A belly opening near the tail of a pusher drone gives access to the motor's screws. Its cover also carries the motor's speed controller, so that both come out together. Datum: the opening's middle, and the propeller shaft's axis for heights.

- Opening 52 × 84 mm, corners 10 mm, in a curved belly that rises aft. A ledge 4 mm wide lies 1.2 mm under the outer surface.
- Two M3 inserts on the centreline, 32.5 mm ahead and behind; their lugs end 2.8 mm under the surface.
- Speed controller 30 × 50 × 12 mm, 42 g, centred, its underside 30 mm below the shaft; held by tape and a 4.8 mm cable tie.
- Two upright capacitors, 10 mm across, 13.5 mm either side and 31 mm ahead, their feet 39.5 mm below the shaft.
- Landing shock 16 g; screw heads flush.
- 40 a year.

Curved skin, controller seat and capacitor holders can be one piece if it is printed in PA12 powder. That saves brackets, and 40 covers a year don't pay for a mould.

The skin is 1 mm thick and follows the belly, with 0.5 mm free round its edge. At each screw an 8.8 mm square pad thickens it to 2.8 mm. The pad bears on the lug and gives the countersunk head enough depth.

The controller lies on a bridge, 30 × 28 mm and 2 mm thick, which stands on two cross piers. The cable tie passes between the piers, under the bridge. At 16 g the controller presses on the bridge with 0.042 × 16 × 9.81 = 6.6 N; tape and tie keep it in place.

Each capacitor stands in a cup 8 mm deep, with a 10.4 mm bore for glue and a 1.2 mm wall. The cups grow straight from the skin.

The model, in build123d:

```python
"""Tail cover. Opens the way to the motor's screws, and comes out with the speed controller and its capacitors on it.

y runs aft from the aircraft's nose and z up: the opening's middle is at y = 766, the propeller shaft's axis at z = 8.
"""

import math
from functools import cache
from build123d import *

BOND = 0.2  # glue line
M3_HOLE = 3.4
HULL = [(72, 47, -33, 61, 2), (170, 63, -45, 79, 2.4), (280, 73, -55, 94, 2.5), (400, 77, -61, 98, 2.5),
        (520, 75, -59, 92, 2.5), (650, 63, -48, 75, 2.4), (770, 45, -32, 53, 2.2), (885, 24, -16, 32, 2)]
THRUST_Z = (HULL[-1][2] + HULL[-1][3]) / 2
WALL = 1.0
TAIL_COVER, TAIL_SCREWS = ((724, 808), 26, 10, -5), [(733.5, 180), (798.5, 0)]  # in the belly; y of each screw and its turn toward the rim
LID_GAP = 0.5
HATCH_PAD = 7
COVER_PAD = 2.8
ESC, ESC_Y, ESC_Z = (30, 50, 12), sum(TAIL_COVER[0]) / 2, -22
CAPACITOR, CAPACITOR_AT, CUP = (10, 25), (13.5, 735, -31.5), (12.8, 8)  # across the speed controller's supply, in cups on the tail cover


def cos(angle):
    return math.cos(math.radians(angle))


def sin(angle):
    return math.sin(math.radians(angle))


def block(x0, x1, y0, y1, z0, z1):
    return Solid.make_box(abs(x1 - x0), abs(y1 - y0), abs(z1 - z0), Plane((min(x0, x1), min(y0, y1), min(z0, z1))))


def rod(d, start, way, length):
    return Solid.make_cylinder(d / 2, length, Plane(start, z_dir=way))


def place(origin, z_dir=(0, 0, 1), x_dir=None):
    return Plane(origin, x_dir=x_dir, z_dir=z_dir).location


UP = (0, 0, 1)
DOWN = (0, 0, -1)
AFT = (0, 1, 0)


def hull_ring(y, half, belly, back, fullness, inset):
    points = []
    for k in range(24):
        s, c = sin(15 * k), -cos(15 * k)
        r = (abs(s) ** fullness + abs(c) ** fullness) ** (-1 / fullness)
        points.append((r * s * (half - inset), y, (belly + back) / 2 + r * c * ((back - belly) / 2 - inset)))
    return Wire([Edge.make_spline(points, periodic=True, parameters=list(range(25)))])


@cache
def hull(inset=0.0):
    """The fuselage between nose cone and spinner, drawn in by inset."""
    return Solid.make_loft([hull_ring(*row, inset) for row in HULL])


def hull_point(start, way, inset=0.0):
    """Where a ray from inside leaves the fuselage, and the outward normal there."""
    hits = hull(inset).find_intersection_points(Axis(start, way))
    return max(hits, key=lambda hit: (hit[0] - Vector(start)).dot(Vector(way)))


def lid_prism(lid, grow):
    """Outward through the cover's outline, widened by grow."""
    (front, back), half, corner, inside = lid
    outline = Wire.make_rect(2 * (half + grow), back - front + 2 * grow)
    outline = Face(outline.fillet_2d(corner + grow, outline.vertices()))
    return Solid.extrude(Pos(0, (front + back) / 2, inside) * outline, (0, 0, math.copysign(70, inside)))


def seat_on_hull(start, way, turn=0):
    """A screw's place on the skin; unturned, its y points aft."""
    point, normal = hull_point(start, way)
    return place(point, normal, Vector(AFT).cross(normal)) * Rot(0, 0, turn)


@cache
def tail_seats():
    return [seat_on_hull((0, y, THRUST_Z), DOWN, turn) for y, turn in TAIL_SCREWS]


def countersink(seat):
    """For an ISO 10642 M3 head."""
    return seat * (Solid.make_cone(1.7, 4.1, 2.4, Plane((0, 0, -1.7))) + rod(M3_HOLE, (0, 0, -1), DOWN, HATCH_PAD))


def capacitor_spots():
    x, y, z = CAPACITOR_AT
    return [(side * x, y, z) for side in (1, -1)]


half = ESC[0] / 2
with BuildPart() as cover:
    add((hull() & lid_prism(TAIL_COVER, -LID_GAP)) - hull(WALL))
    # Bridge for the speed controller and its tie, cups for the capacitors, pads for the screws
    piers = [block(-half, half, y - 0.75, y + 0.75, -50, ESC_Z - 1) & hull(WALL / 2) for y in (ESC_Y - 12, ESC_Y + 12)]
    cups = [rod(CUP[0], (x, y, z + CUP[1]), DOWN, 25) & seat_on_hull((x, y, z), DOWN) * block(-20, 20, -20, 20, -0.75, -30) for x, y, z in capacitor_spots()]
    add([*piers, *cups, block(-half, half, ESC_Y - 14, ESC_Y + 14, ESC_Z - 2, ESC_Z), *(seat * block(-4.4, 4.4, -4.4, 4.4, -0.7, -COVER_PAD) for seat in tail_seats())])
    add([*(countersink(seat) for seat in tail_seats()), *(rod(CAPACITOR[0] + 2 * BOND, spot, UP, CUP[1]) for spot in capacitor_spots())], mode=Mode.SUBTRACT)

result = cover.part
```
